The fixed end of a robot's spring balancer swings through about 20 degrees on a pin that juts from the turret. The turret offers a bore of 50 mm, 50 deep, with an M16 thread beyond its floor. Measured outward from the turret's face, a spherical roller bearing of 45 x 85 x 28 mm must sit from 9 to 37 mm, inside a lug 40 mm wide, and a washer closes the stack beyond it. The springs pull with up to 31 kN square to the pin, through the middle of the bearing. One is needed per robot, 1,500 a year.

The pull acts 23 mm from the turret's face, which makes 31 × 0.023 = 0.71 kN m there. A 50 mm spigot with a 17.5 mm hole carries that at 59 MPa. Tempered 42CrMo4 bar leaves a wide margin for a load that never reverses but returns at every stroke.

The pin is turned in one piece. Its spigot goes 49 mm into the bore, just short of the floor. A 54 mm collar, 9 thick, stands on the turret's face and gives the bearing its shoulder, so the 40 mm lug clears the casting by 3 mm.

The bearing seat is ground to 44.98 mm, so that the inner ring slides on by hand. It ends at 36.5 mm, half a millimetre short of the ring, so the washer clamps the ring and not the pin. One long M16 screw through the hole holds washer, ring and pin to the turret together.

CAD program (OpenSCAD, mm):

```openscad
// Tail pin.

$fn = 96;

PLAY = 0.04;  // comes off a close spigot's diameter

TAIL_BORE = 50;
TAIL_SEAT = [44.98, 9, 36.5];  // diameter, bottom, top
CHAMFER = 1;

spigot_r = TAIL_BORE / 2 - PLAY / 2;
seat_r = TAIL_SEAT[0] / 2;

// Corners (radius, height)
TAIL_PIN = [
    [8.75, -49],
    [spigot_r - CHAMFER, -49],
    [spigot_r, -49 + CHAMFER],
    [spigot_r, 0],
    [27, 0],
    [27, TAIL_SEAT[1]],
    [seat_r, TAIL_SEAT[1]],
    [seat_r, TAIL_SEAT[2] - CHAMFER],
    [seat_r - CHAMFER, TAIL_SEAT[2]],
    [8.75, TAIL_SEAT[2]]
];

rotate_extrude()
    polygon(TAIL_PIN);
```
